Power leads enter a servo motor through a small pedestal screwed on top of its aluminium housing. This part seals that joint and protects the leads. Datum: the pedestal's centre on the housing's flat top; x runs along the motor.

- Pedestal foot: 40.4 square, corners R2.2. Four Ø6 metal lands at x ±4.5, y ±12 touch the housing and fix the gap at 0.8 mm. They must stay metal to metal, for earthing.
- Lead hole in the housing: Ø14 at x 6.5, through a wall of 4 to 4.4 mm, with a bare drilled edge. Three leads of Ø2.2 pass side by side.
- Earth terminal: screwed to the housing at x -7, y 2.5; it needs 5 mm of radius clear.
- Oil mist, coolant and a housing at up to 110 °C.
- 10,000 a year.

Two jobs meet at one hole: sealing a flat joint and keeping leads off a sharp edge. A single moulding in hydrogenated nitrile rubber (HNBR) does both, and the collar cannot be forgotten or slip out. Ordinary nitrile falls short on heat: it hardens in steady use above about 100 °C and loses its squeeze, and this housing reaches 110 °C. HNBR stands oil, coolant and about 150 °C. It costs several times as much a kilogram, but the part takes less than 2 g.

The sheet is 1 mm thick, so the 0.8 mm gap squeezes it by a fifth. It follows the foot's outline. The holes for the lands are Ø7, which leaves 0.5 mm a side. Holes of Ø6.2 would leave only 0.1 mm. That is too little: moulded rubber varies by more, and the squeezed sheet bulges into the holes, so a land could come down on rubber and lose its earth contact. At least 4.7 mm of rubber remains between any hole and the outer edge.

The collar is Ø14 with a 1 mm wall and reaches 5 mm down, past the whole thickness of the housing. Its Ø12 bore passes the three leads, which need about 7 mm side by side. One degree of draft eases it out of the mould and into the hole.

A Ø11 opening keeps rubber from under the earth terminal, with 0.5 mm to spare round it. It leaves 0.8 mm of rubber beside the nearest land's hole, where Ø12 would leave only 0.3 mm.

CAD program (CadQuery, mm):

```python
"""Pedestal gasket, moulded in HNBR. Its collar lines the housing's hole as the leads' grommet"""

import cadquery as cq

DRAFT = 1
GASKET_T = 1
LEAD_HOLE_X, LEAD_HOLE, GROMMET_L = 163.5, 14, 5
EARTH_X, EARTH_Y = 150, 2.5
POWER_X = 157
PEDESTAL_W = 40.4
PEDESTAL_SCREWS = (9, 24)
FOOT_LAND = 6
LAND_PLAY = 1  # on the diameter: moulded rubber varies, and bulges when squeezed

LUG_BEND_AT = 5

way = (LEAD_HOLE_X - POWER_X, 0)
gasket = (
    cq.Workplane("XY")
    .rect(PEDESTAL_W, PEDESTAL_W)
    .extrude(GASKET_T)
    .edges("|Z")
    .fillet(2.2)
    .faces(">Z")
    .workplane(origin=(0, 0, 0))
    .rarray(*PEDESTAL_SCREWS, 2, 2)
    .hole(FOOT_LAND + LAND_PLAY)
    .pushPoints([(EARTH_X - POWER_X, EARTH_Y)])
    .hole(2 * (LUG_BEND_AT + 0.5))
)
grommet = (
    cq.Workplane("XY")
    .pushPoints([way])
    .circle(LEAD_HOLE / 2)
    .extrude(-GROMMET_L, taper=DRAFT)
)
bore = (
    cq.Workplane("XY")
    .workplane(offset=GASKET_T)
    .pushPoints([way])
    .circle(LEAD_HOLE / 2 - GASKET_T)
    .extrude(-GROMMET_L - GASKET_T, taper=DRAFT)
)

result = gasket.union(grommet).cut(bore)
```
